Drive wheels on mopped shop floors throw water, and the electronics sit right beside them. Design the cover that keeps one wheel's spray in. The tyre is 168 mm in diameter and 45 mm wide, and its axle moves 10 mm up and down. Measured from the axle at mid travel, the floor pan's top is 51 mm below and the steel deck 102 mm above.

Measured from the tyre's middle plane, the motor's inner face with its screw heads ends 25.5 mm inward. Beyond that only a hub up to 43 mm across and the axle continue, the block that holds the axle begins at 31 mm, and a steel frame at 33 mm. Outward, the motor's cap passes through, 124 mm across at the tyre's edge. The pan's opening for the wheel begins 28 mm inward of the tyre's middle plane, reaches 78 mm before and behind the axle, and runs out to the pan's edge. The pan has M4 clearance holes under the tyre's middle plane, 98 mm before and behind the axle, with screws driven from below. The cover goes on from above, after the wheel is in. We build 100 a year, and it carries no load but its own.

It has to drop over a wheel that is already fitted, so it is an arch, open below, with both side openings running down to the pan. That also lets the axle move.

The arch is centred on the axle at the top of its travel. Inside it has a radius of 88 mm, 4 mm more than the tyre. Outside, its top comes 2 mm under the deck. The inner wall's opening has a radius of 23 mm for the hub, and the outer one 65 mm for the motor's cap. The side walls stand 57 mm apart over the outside, which leaves 2 mm to the axle's block and 4 mm to the frame.

At 100 a year a mould for this deep, thin shape doesn't pay, so it is sintered in black PA12 with 2 mm walls and needs no draft. Two solid feet, 10.5 mm high, take melted-in M4 inserts for the screws from below.

The model, in CadQuery:

```python
"""Mudguard of the right wheel. The origin lies on the shop floor, midway between the two drive wheels; +x points outward, +y ahead, +z up.

The tyre's middle plane is at x = 195, and the axle at mid travel at y = 0, z = 84.
"""

import cadquery as cq

SHEET = 3
LUG_W = 14
FOOT_H = 11
PAN_Z = 30
FLOOR = PAN_Z + SHEET
TRACK = 390
WHEEL_D = 168
AXLE_Z = WHEEL_D / 2
TRAVEL = 10
GUARD_X, GUARD_R, GUARD_WALL, GUARD_WAYS, GUARD_FOOT = (166, 223), 90, 2, (23, 65), 98  # the mudguard, and its ways for axle and motor cap


def arch(x, r):
    """An arch on the pan, round the axle at the top of its travel."""
    top = AXLE_Z + TRAVEL
    return (
        cq.Workplane("YZ", origin=(x, 0, 0))
        .moveTo(-r, FLOOR)
        .lineTo(-r, top)
        .threePointArc((0, top + r), (r, top))
        .lineTo(r, FLOOR)
        .close()
    )


GUARD_FEET = [(TRACK / 2, -GUARD_FOOT), (TRACK / 2, GUARD_FOOT)]

inner, outer = GUARD_X
feet = (
    cq.Workplane("XY", origin=(TRACK / 2, 0, FLOOR))
    .slot2D(2 * GUARD_FOOT + LUG_W, LUG_W, 90)
    .extrude(FOOT_H - 0.5)
)
guard = (
    arch(inner, GUARD_R)
    .extrude(outer - inner)
    .union(feet)
    .cut(arch(inner + GUARD_WALL, GUARD_R - GUARD_WALL).extrude(outer - inner - 2 * GUARD_WALL))
)
for x, r in zip(GUARD_X, GUARD_WAYS):
    guard = guard.cut(arch(x, r).extrude(GUARD_WALL, both=True))

# Holes for M4 inserts in the feet
inserts = cq.Workplane("XY", origin=(0, 0, FLOOR)).pushPoints(GUARD_FEET).circle(2.5).extrude(FOOT_H - 1.5)

result = guard.cut(inserts)
```
